- Inner top plate of a round floor robot, over its boards; 300,000 a year.
- Datum: body centre, heights from the floor, front toward −y; mm.
- Posts at height 57: (±32, −130), under a 1.6 board, (±103, 62), (±28, 164).
- Other rests: a ledge at 67.2 round the rear half, inside a wall at radius 174.25; under the lidar's tray, at 67.8, posts at (±41, −99) and a rib at (−43, −15.5).
- Lidar, Ø75 at (0, −70), with a Ø27 lobe at (−44, −56): feet at height 69.8, at (±29, −105) and (±29, −35). Turret foot: x ±51, y −118 to −11, plus Ø38 at (−44, −56); screws at (±43, −109) and (±43, −24). The microphones' plug passes the tray at (21.5, −21.5).
- Lift-off lid with Ø6 magnets at (±43.5, −128), (±160, 17), (±57, 155), each in a boss that is Ø9.2 at its mouth.
- Bumper hook at radius 157.2 to 159, down to height 69, and Ø3.6 pin at (0, −159.6). Both move 4 back; the pin also guides a swing.
- Dust bin with handle lifts out: x ±91.5, y 0 to 77. Two rests under the handle, 12 wide at x ±45 and 67 to 68.5 high, reach forward from the bin to y 9.6.
- Button 18 × 22 at (0, −136); power slider at (−73, −19); reset hole at (−72, −38).
- Wheel hoods below, tops at 66.3, let in dirt that must not reach the boards. So does the brush motor's shaft, x 32 to 91.2, y −30 to 8 inside its 2 mm wall, top at 66.8. The bin's well ends at 66.8 too.
- Three leads, two Ø1.5 and one Ø1.2, enter over the front of each hood at x ±105.5; the Ø1.5 pair slides as the wheel drops.
- Collisions of 0.2 J arrive through the bumper.

One moulding has to locate the lidar, lid, bin and bumper, so I use PC-ABS, tough enough for the bumps. The plate is 3 mm thick, the channel and the lidar's tray 2 to 2.5 mm.

The front edge drops into a channel 10.15 mm wide. The 1.8 mm hook has its 4 mm of travel on both sides there. A block in the channel has a slot 3.9 mm wide for the pin, which lets the bumper slide and swing.

The lidar's tray is sunk to 69.8 mm, with a hole for the lidar's base. Six dimples take steel discs for the magnets. The front pair fits closely and locates the lid; the other four are wider, so that they do not fight it.

Skirts reach down to the wheel hoods and the brush motor's shaft, to keep dirt from the boards. Each hood's skirt has a gap for the leads, 9 mm wide and 6.2 mm high, and the leads fill less than a tenth of it; left open, it would let the dirt in. So I shut each gap with a soft foam block, 10 mm wide, 7 mm high and 4 mm deep, glued to the deck before the deck is fitted. Four slits, 5 mm up from its underside and 2 mm apart, let it close round the leads as the deck comes down over them, and the leads still slide. The bin's opening has a rim of its own and a floor under the handle.

The front is screwed from above. At the rear, bosses take screws from below, so no heads show there. The mould's parting follows the stepped rim.

The part in build123d (millimetres):

```python
"""Deck."""

import math
from build123d import *

DRAFT = 0.6
CHASSIS_WALL = 3
SMALL_PILOT = 1.75
SMALL_BOSS = 5.2
PILOT, CLEAR, BOSS, HEAD = 2.3, 3.2, 6.4, 6.4  # for 2.9 tapping screws
BODY_R = 181
NOTCH_Y = 11
DECK_Z, DECK_FLAT_R, DECK_REAR_R, DECK_STEP_R = 75.5, 130, 174, 153.2
DECK_UNDER = DECK_Z - CHASSIS_WALL
MAGNETS = [(43.5, -128, 73), (160, 17, 70.6), (57, 155, 70.2)]  # x, y and floor of the deck's dimples, on each side
LEDGE_TOP = 67.2
BUMPER_TRAVEL = 4
HOOK_R, HOOK_T, FLANGE_Z = DECK_STEP_R + BUMPER_TRAVEL, 1.8, 71
GUIDE_PIN, GUIDE_Y, GUIDE_W = 3.6, -HOOK_R - 2.4, 8  # the bumper slides in a slot of the deck by this pin, and swings about it
TURRET = (0, -70)
GUARD_X, GUARD_Y, GUARD_BULGE, TRAY_Z = 51, (-118, -11), (-44, -56), 69.8
GUARD_SCREWS = [(x, y) for x in (43, -43) for y in (-109, -24)]
LIDAR_SCREWS = [(x, TURRET[1] + y) for x in (29, -29) for y in (-35, 35)]
BUTTON = (0, -136)
BUTTON_SIZE = (18, 22, 8.5)
BUTTON_SEAT = 70.5
BUTTON_PLAY = 0.3
SLIDER, SLIDER_SIZE, SLIDER_TRAVEL = (-73, -19), (26, 13), 2
RESET, USB_CAP = (-72, -38), (-67, -90)
DECK_FRONT_SCREWS = [(32, -130), (-32, -130)]
SEAM, FRONT_SEAM, BIN_SEAM_GAP = (0.8, 0.5), (52, -121.5), 4  # width and depth of the deck's seams; round the button, and round the bin's opening
TRAY_UNDER = TRAY_Z - 2
MIC_SOCKET, PLUG_WINDOW = (21.5, -21.5), (16, 18)  # under a window in the tray
POST_Z = 57
DECK_POSTS = [(s * x, y) for s in (1, -1) for x, y in ((103, 62), (28, 164))]
SHAFT_X = (32, 91.2)
SHAFT_Y = (-30, 8)
SHAFT_WALL = 2
BIN_SEAM = 46
WELL_X = 85
WELL_Y = (11.9, 79)
WELL_Z = 66.8
CHAMFER_LEFT, CHAMFER_RIGHT = 28, 12
OPENING_X, OPENING_Y = 93, -2.4
HANDLE_Z = (68.5, 74.5)
HANDLE_RESTS = (45, -45)
HOOD_X = (110, 155)
HOOD_BULGE_X = 95.2
HOOD_Y = (-74, 42)
HOOD_BULGE_Y = -26
HOOD_WALL = 2.2
HOOD_NOTCH_X = 105.5  # where the leads enter over the hood
BOARD_T = 1.6
BOARD_TOP = POST_Z + BOARD_T
CUT, COMMON = Mode.SUBTRACT, Mode.INTERSECT


def both(points):
    """The points on the left, then their mirror images."""
    return [(s * p[0], *p[1:]) for s in (1, -1) for p in points]


def lean(height, angle=DRAFT):
    return height * math.tan(math.radians(angle))


def disc(d, *centres):
    with BuildSketch() as sketch:
        with Locations(*(centres or [(0, 0)])):
            Circle(d / 2)
    return sketch.sketch


def pad(width, height, corner=0, *centres):
    """Rectangles about their centres; a third coordinate turns one."""
    with BuildSketch() as sketch:
        with Locations(*[Pos(c[0], c[1]) * Rot(0, 0, c[2] if len(c) > 2 else 0) for c in centres or [(0, 0)]]):
            RectangleRounded(width, height, corner) if corner else Rectangle(width, height)
    return sketch.sketch


def field(xs, ys, corner=0, grow=0):
    return pad(abs(xs[1] - xs[0]) + 2 * grow, abs(ys[1] - ys[0]) + 2 * grow, corner, (sum(xs) / 2, sum(ys) / 2))


def outline(*points, corner=0):
    """A polygon; a third coordinate, or corner, rounds a vertex."""
    if sum(a[0] * b[1] - b[0] * a[1] for a, b in zip(points, points[1:] + points[:1])) < 0:
        points = points[::-1]
    with BuildSketch() as sketch:
        Polygon(*[p[:2] for p in points], align=None)
        for p in points:
            if radius := (p[2] if len(p) > 2 else corner):
                fillet(sketch.vertices().sort_by_distance((p[0], p[1], 0))[0], radius)
    return sketch.sketch


def rounded(shape, radius, *corners):
    with BuildSketch() as sketch:
        add(shape)
        fillet([sketch.vertices().sort_by_distance((*c, 0))[0] for c in corners], radius)
    return sketch.sketch


def union(shapes):
    first, *rest = shapes
    return first + rest if rest else first


def prisms(sketch, start, end, draft=DRAFT, on=Plane.XY, radius=0):
    """The sketch at start, drawn to end; its sides lean in by draft on the way, and radius rounds the end's edges."""
    solids, way = [], Vector(0, 0, math.copysign(1, end - start))
    for face in sketch.faces():
        solid = Solid.extrude(Pos(0, 0, start) * face, (0, 0, end - start))
        if draft:
            sides = [f for f in solid.faces() if abs(f.normal_at().Z) < 0.5]
            solid = solid.draft(sides, Plane((0, 0, start), z_dir=way), draft)
        if radius:
            solid = solid.fillet(radius, solid.faces().sort_by(Axis((0, 0, 0), way))[-1].edges())
        solids.append(solid.moved(on.location))
    return solids


def draw(sketch, start, end, draft=DRAFT, on=Plane.XY, mode=Mode.ADD, radius=0):
    """A drafted extrusion."""
    add(prisms(sketch, start, end, draft, on, radius), mode=mode)


def cut(sketch, mouth, floor, draft=DRAFT, on=Plane.XY, radius=0):
    """A drafted pocket."""
    draw(sketch, mouth, floor, draft, on, CUT, radius)


def drill(d, centres, mouth, floor, on=Plane.XY):
    """Plain holes."""
    draw(disc(d, *centres), mouth, floor, 0, on, CUT)


def lathed(profile, centres=((0, 0),), angles=(0, 360), on=Plane.XY):
    """Solids of revolution from a profile in radius and height."""
    face = (outline(*profile) if isinstance(profile, list) else profile).faces()[0]
    solid = Solid.revolve(Plane.XZ * face, angles[1] - angles[0], Axis.Z).rotate(Axis.Z, angles[0])
    return [solid.moved(on.location * Pos(*c[:2])) for c in centres]


def spin(profile, centres=((0, 0),), angles=(0, 360), on=Plane.XY, mode=Mode.ADD):
    add(lathed(profile, centres, angles, on), mode=mode)


def screw_bosses(centres, root, top, depth, d=BOSS, pilot=PILOT):
    """Bosses from root to top, with a pilot hole and its lead-in."""
    way = math.copysign(1, top - root)
    draw(disc(d, *centres), top, root, -DRAFT)
    spin([(0, top), (pilot / 2 + 0.3, top), (pilot / 2 + 0.03, top - 0.4 * way), (pilot / 2 + 0.03 - lean(depth), top - depth * way), (0, top - depth * way)], centres, mode=CUT)


def guard_plan(grow=0):
    plan = field((-GUARD_X, GUARD_X), GUARD_Y, 8 + grow, grow) + disc(38 + 2 * grow, GUARD_BULGE)
    return rounded(plan, 6 - grow, (-GUARD_X, GUARD_BULGE[1] + 18), (-GUARD_X, GUARD_BULGE[1] - 18))


def bin_plan(x, front, back, corner=0):
    """The bin seen from above, with its two cut rear corners."""
    return outline((-x, front), (x, front), (x, back - CHAMFER_LEFT), (x - CHAMFER_LEFT, back), (CHAMFER_RIGHT - x, back), (-x, back - CHAMFER_RIGHT), corner=corner)


def bin_opening(grow=0):
    return bin_plan(WELL_X + 1 + grow, OPENING_Y - grow, WELL_Y[1] + 1 + grow, 5 + grow) + field((-OPENING_X, OPENING_X), (OPENING_Y, BIN_SEAM), 6 + grow, grow)


CHANNEL_Z = (66.4, 68.6)  # under and inside the channel in which the bumper's hook runs


def shaft_plan(grow=0):
    return field(SHAFT_X, SHAFT_Y, 2 + grow, grow)


def bin_seam(grow):
    x, front, back = OPENING_X + grow, OPENING_Y - grow, WELL_Y[1] + 1 + grow
    return outline((-x, front), (x, front), (x, back - CHAMFER_LEFT - 6), (x - CHAMFER_LEFT - 6, back), (-x, back), corner=4 + grow)


def hood_plan(inset=0):
    (inner, outer), (front, back) = HOOD_X, HOOD_Y
    return outline((HOOD_BULGE_X + inset, front + inset, 4 - inset), (outer - inset, front + inset, 8 - inset), (outer - inset, back - inset, 4 - inset), (inner + inset, back - inset, 4 - inset),
                   (inner + inset, HOOD_BULGE_Y - inset, 1.5 + inset), (HOOD_BULGE_X + inset, HOOD_BULGE_Y - inset, 4 - inset))


step_top, edge_top, (foot, channel_z) = 74.2, 71.9, CHANNEL_Z
rim_r = HOOK_R + HOOK_T + BUMPER_TRAVEL + 0.35  # the bumper's hook has its travel on both sides
skirt = hood_plan(0.5) - hood_plan(HOOD_WALL + 0.3) - pad(9, 8, 0, (HOOD_NOTCH_X, HOOD_Y[0]))
with BuildPart() as deck:
    spin([(0, DECK_Z), (DECK_FLAT_R, DECK_Z), (DECK_STEP_R - 0.1, step_top), (DECK_STEP_R, channel_z), (rim_r, channel_z), (rim_r + 0.03, FLANGE_Z - 0.1), (rim_r + 2.4, FLANGE_Z - 0.1),
          (rim_r + 2.5, foot), (DECK_STEP_R - 2.3, foot), (DECK_STEP_R - 2.4, step_top - CHASSIS_WALL), (DECK_FLAT_R, DECK_UNDER), (0, DECK_UNDER)], angles=(180, 360))
    spin([(0, DECK_Z), (DECK_FLAT_R, DECK_Z), (DECK_STEP_R - 0.1, step_top), (DECK_REAR_R - 0.1, edge_top), (DECK_REAR_R, LEDGE_TOP), (DECK_REAR_R - 2, LEDGE_TOP),
          (DECK_REAR_R - 2.1, edge_top - CHASSIS_WALL), (DECK_STEP_R - 2.4, step_top - CHASSIS_WALL), (DECK_FLAT_R, DECK_UNDER), (0, DECK_UNDER)], angles=(0, 180))
    draw(pad(13, 2, 0, *both([(DECK_STEP_R + 3.5, 1)])), edge_top + 0.6, foot, 0)  # end walls of the bumper's channel
    draw(union([outline((s * 160.4, 0), (s * 165, 0), (s * 173, 9), (s * 171.5, 11.6)) for s in (1, -1)]), edge_top - 0.4, LEDGE_TOP, 0)  # skirts at the shoulders
    slot = field((-GUIDE_PIN / 2 - 0.15, GUIDE_PIN / 2 + 0.15), (GUIDE_Y - GUIDE_PIN / 2 - 0.05, GUIDE_Y + BUMPER_TRAVEL + GUIDE_PIN / 2 + 0.2), GUIDE_PIN / 2 - 0.1)
    draw(field((-GUIDE_W / 2, GUIDE_W / 2), (-rim_r - 1, 1 - DECK_STEP_R)) - slot, channel_z, FLANGE_Z - 0.1, 0)  # guide for the bumper's pin
    cut(union([outline((s * 163.5, -0.5), (s * 180, -0.5), (s * 180, NOTCH_Y + 5)) for s in (1, -1)]), 76, 60)
    # skirts on the wheel hoods and on the brush motor's shaft, against the floor's dirt; each hood's skirt has a gap for the leads, which a slit foam block shuts
    with BuildPart():
        draw(skirt + mirror(skirt, Plane.YZ, mode=Mode.PRIVATE), DECK_UNDER + 0.1, foot)
        spin([(DECK_STEP_R - 1, foot), (BODY_R, foot), (BODY_R, DECK_Z), (DECK_STEP_R - 1, DECK_Z)], angles=(180, 360), mode=CUT)
    draw(shaft_plan(SHAFT_WALL) - shaft_plan(), DECK_UNDER + 0.1, WELL_Z)
    # lidar tray
    draw(guard_plan(2.4), DECK_UNDER + 0.1, TRAY_UNDER)
    cut(guard_plan(0.4), DECK_Z, TRAY_Z)
    drill(77, [TURRET], DECK_Z, 60)
    drill(29, [GUARD_BULGE], DECK_Z, 60)
    cut(pad(*PLUG_WINDOW, 2, MIC_SOCKET), TRAY_Z, 60, 0)
    draw(disc(SMALL_BOSS, *GUARD_SCREWS, *LIDAR_SCREWS), TRAY_Z - 1, TRAY_Z - 5.4)
    drill(SMALL_PILOT, GUARD_SCREWS + LIDAR_SCREWS, TRAY_Z, 60)
    # bin opening: its rim stands on the well's wall, and it has a floor under the handle
    draw(bin_opening(2), DECK_UNDER + 0.1, WELL_Z)
    cut(bin_opening(), DECK_Z, HANDLE_Z[0] - 0.2)
    cut(bin_plan(WELL_X + 1, WELL_Y[0] - 0.5, WELL_Y[1] + 1, 5) + pad(13, 4.6, 0.5, *[(x, WELL_Y[0] - 0.4) for x in HANDLE_RESTS]), DECK_Z, 60)
    # seams
    with BuildPart(mode=CUT):
        front = field((-FRONT_SEAM[0], FRONT_SEAM[0]), (-BODY_R, FRONT_SEAM[1]), 4, SEAM[0] / 2) - field((-FRONT_SEAM[0], FRONT_SEAM[0]), (-BODY_R, FRONT_SEAM[1]), 4 - SEAM[0], -SEAM[0] / 2)
        draw(front + (bin_seam(BIN_SEAM_GAP + SEAM[0]) - bin_seam(BIN_SEAM_GAP)), channel_z, DECK_Z + 1, 0)
        spin([(0, DECK_Z - SEAM[1]), (DECK_FLAT_R, DECK_Z - SEAM[1]), (DECK_STEP_R + 1, step_top - SEAM[1]), (DECK_STEP_R + 1, DECK_Z + 1), (0, DECK_Z + 1)], mode=COMMON)
    draw(pad(BUTTON_SIZE[0] + 5, BUTTON_SIZE[1] + 4, BUTTON_SIZE[2] + 2, BUTTON), DECK_UNDER + 0.1, BUTTON_SEAT + BUTTON_PLAY)
    cut(pad(BUTTON_SIZE[0] + 0.7, BUTTON_SIZE[1] + 0.7, BUTTON_SIZE[2] + 0.35, BUTTON), DECK_Z, 60)
    cut(pad(SLIDER_SIZE[0] + SLIDER_TRAVEL + 0.6, SLIDER_SIZE[1] + 0.6, 2.5, SLIDER), DECK_Z, 60, 0)
    spin([(0, 60), (1.5, 60), (1.5, DECK_Z - 1), (5, DECK_Z), (0, DECK_Z)], [RESET], mode=CUT)
    cut(pad(17, 31, 7.5, USB_CAP) - pad(15, 29, 6.5, USB_CAP), DECK_Z, DECK_Z - 0.6, 0)
    # dimples for the cover's magnets
    for x, y, floor in both(MAGNETS):
        spin([(0, floor - 2), (6.6, floor - 2), (8.2, floor + 0.9), (0, floor + 0.9)], [(x, y)])
        seat = [(4.8, floor), (4.85, floor + 1.6)] if y < 0 else [(5.2, floor)]  # the front pair locates the cover
        spin([(0, floor), *seat, (8.4, floor + 5), (0, floor + 5)], [(x, y)], mode=CUT)
    # screws from above at the front, bosses for screws from below at the rear
    draw(disc(HEAD + 3, *DECK_FRONT_SCREWS), DECK_UNDER + 0.1, BOARD_TOP)
    cut(disc(HEAD + 0.3, *DECK_FRONT_SCREWS), DECK_Z, BOARD_TOP + 1.6)
    drill(CLEAR, DECK_FRONT_SCREWS, DECK_Z, POST_Z)
    screw_bosses(DECK_POSTS[0::2], DECK_UNDER + 0.5, POST_Z, 16.4)
    screw_bosses(DECK_POSTS[1::2], edge_top - 0.6, POST_Z, 13)

result = deck.part
```
